- Floor of a 68 kg indoor robot, whose centre of mass must stay below 400 mm; 20 a year.
- Datum: middle of underside, x aft, mm.
- Columns, M8: (±80,±112); each pulls up to 400 N.
- Wheel carriers below, M8: (±30,±142); 6 m6 pins: (±52,±142), pitch ±0.1; toe under 0.1°.
- Flush screws: caster pivot M8 (-45,±25); guide sensor M6 (-22,±27).
- Caster springs, 220 N, M5: (105,±24). Cheeks, M5: x 38/105/140, y ±61.5.
- Bumper hangers M6: (-140,±140), (195,0); spring posts M4: (-140.5,±57.4), (102,0); sensors M5×0.5: (-186,±113), (230,0).
- Scanner, 50 square, through (-195,0); M4 at ±13,±39 from there.
- Swaying 44 hose: (-122,0); at full nozzle lift its lower end, 55 below the plate, moves 14 forward and tilts 10° forward. Cable grommets 28: (-116,±92), (150,±102).
- Battery rods M6: (±66,0). Gyro M4: (±26,0). Junction box M4: (±50,90).
- Drum brackets, M4 pairs 18 apart along the rim: (-153.6,±158.8), (186,±125.8).
- Drum inside: radius 223.5 about (±25,0).

Many threads and a low centre of mass both favour steel. At 6 mm, an M6 thread gets one diameter of engagement, and the blank weighs about 8 kg before its openings. The outline has a radius of 219 mm, 4.5 mm inside the drum.

A column's 400 N acts 58 mm from the nearest carrier screw. On a 60 mm strip, less the 9 mm screw hole, that is 23,200/306 = 76 MPa.

The plate is laser-cut, then drilled, tapped and countersunk in a jig. Two round holes per carrier could bind, since the pin pitch varies by 0.1 mm. So the front pin gets a reamed 6.03 mm hole, and the rear one a slot of 6.05 by 8 mm, long fore and aft. The slots are milled from the reamed holes, because they set the toe. With play up to 0.038 and 0.066 mm, play alone turns a carrier by at most 0.052/104 = 0.0005 rad, or 0.03°. The permitted 0.1° is 0.18 mm over that length, so 0.13 mm is left for errors across it in the places of slot and pins.

The hose hole is 60 mm, and its middle lies 2 mm ahead of the hose's, which leaves 10 mm in front. That is too little for a bare edge: at full nozzle lift the hose comes at least 12 mm forward at the plate, and 14 + 55 tan 10° = 24 mm if it runs straight on at its tilt, so it would rub on the steel. The scanner's opening, 13 mm ahead of the hole and 23 mm ahead of the hose, leaves no room for a hole that clears it, so this one gets a rubber edging for the hose to lean on. It is a U section, 2 mm thick, that covers both corners of the steel, and stands 8 mm ahead of the hose at rest. It is glued round the front half only, since the battery tray's wall stands at the hole's rear edge. The edging is a piece of its own, so the program draws the steel alone.

The part in CadQuery (millimetres):

```python
"""Base plate. Of steel: it takes many threads, and keeps the centre of mass below 400 mm."""

import math
import cadquery as cq

SKIN = 1.5
DRUM_R, FLAT = 225, 25
FOOT_FRONT = 51
FOOT_REAR = 38
FRONT_HANGER, REAR_HANGER_X = (-140, 140), 195
FRONT_POST = (-168, 105)
REAR_POST_X = 157
CENTRING_SPAN = 55
FRONT_TARGET = (-186, 113)
REAR_TARGET_X = 230
SENSOR_D = 5
BASE_T, BASE_R = 6, 219
UPRIGHT_X = 80
UPRIGHT_Y = 112
FRONT_GROMMET, REAR_GROMMET, GROMMET_HOLE = (-116, 92), (150, 102), 28
BRACKET_FOOT = 19
BRACKET_HOLE = 9
CARRIER_Y = 126
CARRIER_W = 32
CARRIER_SCREW_X = 30
DOWEL_X = 52
DOWEL_D = 6
DOWEL_HOLE, DOWEL_SLOT = DOWEL_D + 0.03, (8, DOWEL_D + 0.05)  # slip fits in the base plate for the ISO 2338 m6 pins
CARRIER_MID = CARRIER_Y + CARRIER_W / 2
GUIDE_X = -22
GUIDE_POST_Y = 27
SENSOR_BOX_PITCH = 100
SENSOR_BOX_Y = 90
SCANNER_X = -195
SCANNER_HOLE = (13, 39)
GYRO_PITCH = 52
PIVOT_X = 45
ARM_W = 80
BLOCK_SCREW_Y = 25
CHEEK_GAP = 1.5
CHEEK_X = (28, 150)
CHEEK_FLANGE = 30
SPRING_X = 105
SPRING_Y = 24
CHEEK_Y = ARM_W / 2 + CHEEK_GAP
HOSE_X = -122
HOSE_HOLE = 60
TIE_X = 66
LEFT, RIGHT = -1, 1
CLEAR = {3: 3.4, 4: 4.5, 5: 5.5, 6: 6.6, 8: 9}
SIDES = (LEFT, RIGHT)


def sin(angle):
    return math.sin(math.radians(angle))


def cos(angle):
    return math.cos(math.radians(angle))


def corners(x, y):
    return [(i * x, j * y) for i in (-1, 1) for j in (-1, 1)]


def pair(x, y):
    return [(x, -y), (x, y)]


BRACKET_SCREW_R = DRUM_R - SKIN - 0.15 - BRACKET_FOOT
BRACKET_SCREWS = [
    (end * (FLAT + BRACKET_SCREW_R * cos(angle) - x * sin(angle)), side * (BRACKET_SCREW_R * sin(angle) + x * cos(angle)))
    for end, angle in ((-1, FOOT_FRONT), (1, FOOT_REAR))
    for side in SIDES
    for x in (-BRACKET_HOLE, BRACKET_HOLE)
]
HANGERS = [*pair(*FRONT_HANGER), (REAR_HANGER_X, 0)]
BASE_POSTS = [*pair(FRONT_POST[0] + CENTRING_SPAN * cos(60), FRONT_POST[1] - CENTRING_SPAN * sin(60)), (REAR_POST_X - CENTRING_SPAN, 0)]
TARGETS = [*pair(*FRONT_TARGET), (REAR_TARGET_X, 0)]
BLOCK_SCREWS = pair(-PIVOT_X, BLOCK_SCREW_Y)
CHEEK_SCREWS = [(x, side * (CHEEK_Y + CHEEK_FLANGE - 10)) for side in SIDES for x in (CHEEK_X[0] + 10, SPRING_X, CHEEK_X[1] - 10)]
SPRINGS = pair(SPRING_X, SPRING_Y)
CARRIER_SCREWS, DOWELS = corners(CARRIER_SCREW_X, CARRIER_MID), corners(DOWEL_X, CARRIER_MID)
FRONT_DOWELS, REAR_DOWELS = DOWELS[:2], DOWELS[2:]
TIE_RODS = [(-TIE_X, 0), (TIE_X, 0)]
GROMMETS = [*pair(*FRONT_GROMMET), *pair(*REAR_GROMMET)]
GUIDE_POSTS = pair(GUIDE_X, GUIDE_POST_Y)
SENSOR_BOX_SCREWS = [(end * SENSOR_BOX_PITCH / 2, SENSOR_BOX_Y) for end in (-1, 1)]
SCANNER_SCREWS = [(SCANNER_X + x, y) for x, y in corners(*SCANNER_HOLE)]
GYRO_SCREWS = [(-GYRO_PITCH / 2, 0), (GYRO_PITCH / 2, 0)]

scanner_window = cq.Workplane("XY").center(SCANNER_X, 0).rect(56, 62).extrude(BASE_T).edges("|Z").fillet(3)

result = (
    cq.Workplane("XY")
    .slot2D(2 * (BASE_R + FLAT), 2 * BASE_R)
    .extrude(BASE_T)
    .cut(scanner_window)
    .faces(">Z")
    .workplane(origin=(0, 0, 0))
    .pushPoints([(HOSE_X - 2, 0)])
    .hole(HOSE_HOLE)  # the hose leans on a rubber edging, glued round the front half
    .pushPoints(GROMMETS)
    .hole(GROMMET_HOLE)
    .pushPoints(corners(UPRIGHT_X, UPRIGHT_Y) + CARRIER_SCREWS)
    .hole(CLEAR[8])
    .pushPoints(FRONT_DOWELS)
    .hole(DOWEL_HOLE)  # the front dowel places each wheel carrier
    .pushPoints(REAR_DOWELS)
    .slot2D(*DOWEL_SLOT)  # the rear one only aims it, and is free fore and aft
    .cutThruAll()
    .pushPoints(TIE_RODS)
    .hole(CLEAR[6])
    .pushPoints(GUIDE_POSTS)
    .cskHole(CLEAR[6], 2 * 1.12 * 6, 90)
    .pushPoints(BLOCK_SCREWS)
    .cskHole(CLEAR[8], 2 * 1.12 * 8, 90)
    .pushPoints(TARGETS)
    .hole(SENSOR_D)  # M5 x 0.5 for the bumper sensors
    .pushPoints(HANGERS)
    .hole(6)
    .pushPoints(SPRINGS + CHEEK_SCREWS)
    .hole(5)
    .pushPoints(BASE_POSTS)
    .hole(CLEAR[4])
    .pushPoints(BRACKET_SCREWS + SCANNER_SCREWS + GYRO_SCREWS + SENSOR_BOX_SCREWS)
    .hole(4)
)
```
